- Each motor has 12 stator slots, open outward. This part closes one, so that no wire can reach the rotor turning 0.3 mm outside the core.
- Radii are from the shaft axis. The winding fills the slot up to 30 mm.
- Above it the lined slot narrows: 7.8 mm wide at 30 mm radius, 3.8 mm at 30.8 mm. Then comes a slit 1.2 to 1.5 mm wide.
- Core and end insulation are 37 mm long together. Beyond each end there is 12 mm of room under a cover with a 31.5 mm inside radius.
- The winding is for 400 V, three-phase; class B; varnished in place.
- It is slid in from one end after winding.
- 600,000 a year.

The slot's own shoulders can hold the part, so it is a plain strip with a trapezoid section: 7.8 mm wide on the winding side, 3.8 mm on the outer side and 0.8 mm thick. It can't pass the 1.5 mm slit, and varnish fixes it lengthwise.

It has to be stiff when slid in over packed wires, and neither conduct nor carry flux. Pultruded glass fibre does this, with its fibres along the strip. As the section is constant, each wedge is only a sawn length of profile.

That length is 41 mm, 2 mm more than the insulated core at each end. The overhang lengthens the surface path from the wires to the iron where they leave the slot.

The part in build123d (millimetres):

```python
"""Slot wedge. x runs outward from its winding side, which lies 30 mm from the shaft axis.
z runs along the shaft from the motor's mounting face, so the strip reaches from 23 to 64."""

from math import cos, radians, tan
from build123d import *

STACK_Z, STACK_L = 26, 35
SLOTS, TOOTH, SLOT_MOUTH = 12, 4.2, 3.5
SLOT_ROOT, SLOT_SHOULDER, SLOT_TOP = 21, 30.4, 32.1
LINER, SKIN = 1.15, 1  # insulation in the slots and elsewhere
WEDGE_R, WEDGE_T, WEDGE_OVER = 30, 0.8, 2  # the wedges overhang the insulation, for creepage


def slot(inset=0):
    """One stator slot along x, between parallel teeth, without its mouth."""
    flank = [(x, x * tan(radians(180 / SLOTS)) - TOOTH / 2 / cos(radians(180 / SLOTS))) for x in (SLOT_ROOT, SLOT_SHOULDER)]
    side = [*flank, (SLOT_TOP, SLOT_MOUTH / 2)]
    with BuildSketch() as room:
        Polygon(*[(x, -y) for x, y in side], *side[::-1], align=None)
        fillet(room.vertices().filter_by_position(Axis.X, 0, SLOT_SHOULDER + 0.1), LINER + 0.5)
        if inset:
            offset(amount=-inset, kind=Kind.INTERSECTION)
    return room.sketch


with BuildPart() as wedge:
    with BuildSketch(Plane.XY.offset(STACK_Z - SKIN - WEDGE_OVER)):
        with Locations((-WEDGE_R, 0)):
            add(slot(LINER))
        Rectangle(WEDGE_T, 20, align=(Align.MIN, Align.CENTER), mode=Mode.INTERSECT)
    extrude(amount=STACK_L + 2 * (SKIN + WEDGE_OVER))

result = wedge.part
```
